Four flat links couple the sealing jaws of a packing machine to two rockers. Each link's end turns on a pin that stands up from a steel part.

- One pin for all eight places, 4000 a year.
- The parts that carry it are 10, 12 and 24 mm thick, each with a reamed 8 mm hole. The pin must stay fast in them.
- A connecting rod passes 3 mm under the 10 mm part.
- The link is 6 mm thick and runs from 1 to 7 mm above the carrying part's face. Its dry plain bush is 8 mm in bore, 10 mm outside and 6 mm wide.
- A mechanic must be able to lift the link off with hand tools.
- Motion: up to 80° and back for every bag, at most ten bags a minute.
- Load with the jaws on their stops: 1160 N / 2 + 63 N from a return spring = 643 N, across the pin.

The pin is held at one end only, so it has to be fast in its hole and stiff just above it. I turn it from quenched and tempered 42CrMo4 and grind the journal.

The lower end is 8.04 mm, a press fit in the 8 mm hole. It is 10 mm long, so it ends flush with the thinnest part and leaves the connecting rod its 3 mm. In the thicker parts it simply stops short.

A collar, 14 mm across and 1 mm high, sets the pin's depth and keeps the link off the face below. Above it the journal is 7.95 mm. A groove takes an E-clip, which leaves the link 0.2 mm of end play and pulls off sideways.

The 643 N acts 4 mm above the face: 2.6 N m on 51 mm³ is 50 N/mm². On the bush it makes 643 / (8 × 6) = 13 N/mm², at a slow swing.

The part in OpenSCAD (millimetres):

```openscad
// Link pin.

$fn = 96;

PRESS = 0.04;  // on a shaft's diameter
PLAY = 0.05;
END_PLAY = 0.2;
LINK_T = 6;
ROCKER_T = 10;

PIN_D = 8;
COLLAR_D = 14;
COLLAR_T = 1;
GROOVE_D = 6;  // of the E-clip
GROOVE_W = 0.75;

// A shaft along z from z0, through steps of [diameter, end], chamfered at both ends.
module stepped(z0, steps, lead = 0.5) {
    flank = [
        for (i = [0 : len(steps) - 1])
            for (z = [i == 0 ? z0 : steps[i - 1][1], steps[i][1]])
                [steps[i][0] / 2, z]
    ];
    last = len(flank) - 1;
    r0 = flank[0][0];
    r1 = flank[last][0];
    z1 = flank[last][1];

    rotate_extrude()
        polygon(concat(
            [[0, z0], [r0 - lead, z0], [r0, z0 + lead]],
            [for (i = [1 : last - 1]) flank[i]],
            [[r1, z1 - lead], [r1 - lead, z1], [0, z1]]
        ));
}

// Steps of a pin whose load ends at z: its running face, the groove of the E-clip, and the end.
function journal(d, z) = [
    [d - PLAY, z + END_PLAY],
    [GROOVE_D, z + END_PLAY + GROOVE_W],
    [d - PLAY, z + 4]
];

stepped(-ROCKER_T, concat(
    [[PIN_D + PRESS, 0], [COLLAR_D, COLLAR_T]],
    journal(PIN_D, COLLAR_T + LINK_T)
));
```
